The vertical axis of a glue robot is a hollow bed with a cover over it, both 92 mm wide, and it needs closing at top and bottom: 600 plates a year. Heights are from the underside of the bed's floor. The bed's two hollow legs reach back to -35 and the cover forward to 33; the moving head passes at 35. M3 threads await at ±40 from the centre line, at height 5 in the bed and 28.5 in the cover. At the bottom, an M3 belt-tension screw pulls through at the centre, height 27, with 140 N, and a buffer inside, 27.5 to one side, stops a 6.4 kg head at 0.3 m/s, pushing outward with about 500 N. At the top sits an air throttle with two M3 screws, 8 mm to either side of centre at heights 20 and 6.

One plate can do both ends if it has the holes for both, so I make it once: 92 x 68 mm, covering the section from the legs' rear to the cover's face, 2 mm clear of the head.

The buffer loads the plate most. Suppose only a strip 12 mm wide carried its 500 N to the side screws, 12.5 and 67.5 mm away: at 6 mm thick it would see (500 x 12.5 x 67.5/80)/(12 x 6²/6) = 73 MPa, well within 6061-T6. The belt screw's 140 N in the middle, where its own 3.4 mm hole leaves 8.6 mm of the strip, gives (140 x 80/4)/(8.6 x 6²/6) = 54 MPa. The same 6 mm gives the throttle's M3 threads two diameters of depth, so they need no nuts.

It is milled from flat bar, with 1 mm corners and five 3.4 mm clearance holes: four for the side screws, which tie cover to bed, and one for the belt screw.

CAD program (build123d, mm):

```python
"""Z end plate."""

from build123d import *

CLEAR = {3: 3.4, 4: 4.5, 5: 5.5, 6: 6.6, 8: 9.0}
UNIT_W = 92
UNIT_H = 33
END_T = 6
END_SCREW_Y, END_SCREW_Z = 40, (5, 28.5)
JACK_Z = 27
LEG_H = 35
THROTTLE_SCREWS = [(-8, 20), (8, 6)]


def pair(x, y, about=(0, 0)):
    return [(about[0] + s * x, about[1] + s * y) for s in (-1, 1)]


def on(side, level, points):
    """Places on the face that looks toward side ("+x" ... "-z") at that level; points give the other two coordinates."""
    k = "xyz".index(side[1])
    normal = [(i == k) * (1 if side[0] == "+" else -1) for i in range(3)]
    return [Plane((*p[:k], level, *p[k:]), (0, 1, 0) if k == 0 else (1, 0, 0), normal).location for p in points]


def rod(d, z0, z1, places=((0, 0),), mode=Mode.ADD):
    with Locations(*places), Locations((0, 0, (z0 + z1) / 2)):
        Cylinder(d / 2, abs(z1 - z0), mode=mode)


def drill(places, d, depth):
    rod(d, -depth, 0, places, Mode.SUBTRACT)


def slab(size, radius, z0, z1, places=((0, 0),), mode=Mode.ADD):
    """A plate or window with round corners."""
    with BuildSketch(Plane.XY.offset(z0), mode=Mode.PRIVATE) as outline:
        RectangleRounded(*size, radius)
    solid = extrude(outline.sketch, z1 - z0, mode=Mode.PRIVATE)
    with Locations(*places):
        add(solid, mode=mode)


def end_plate(low):
    slab((UNIT_W, UNIT_H - low), 1, 0, END_T, [(0, (UNIT_H + low) / 2)])
    drill(on("+z", END_T, [(0, JACK_Z), *(p for z in END_SCREW_Z for p in pair(END_SCREW_Y, 0, (0, z)))]), CLEAR[3], END_T)


with BuildPart() as plate:
    end_plate(-LEG_H)
    drill(on("+z", END_T, THROTTLE_SCREWS), 3, END_T)

result = plate.part
```
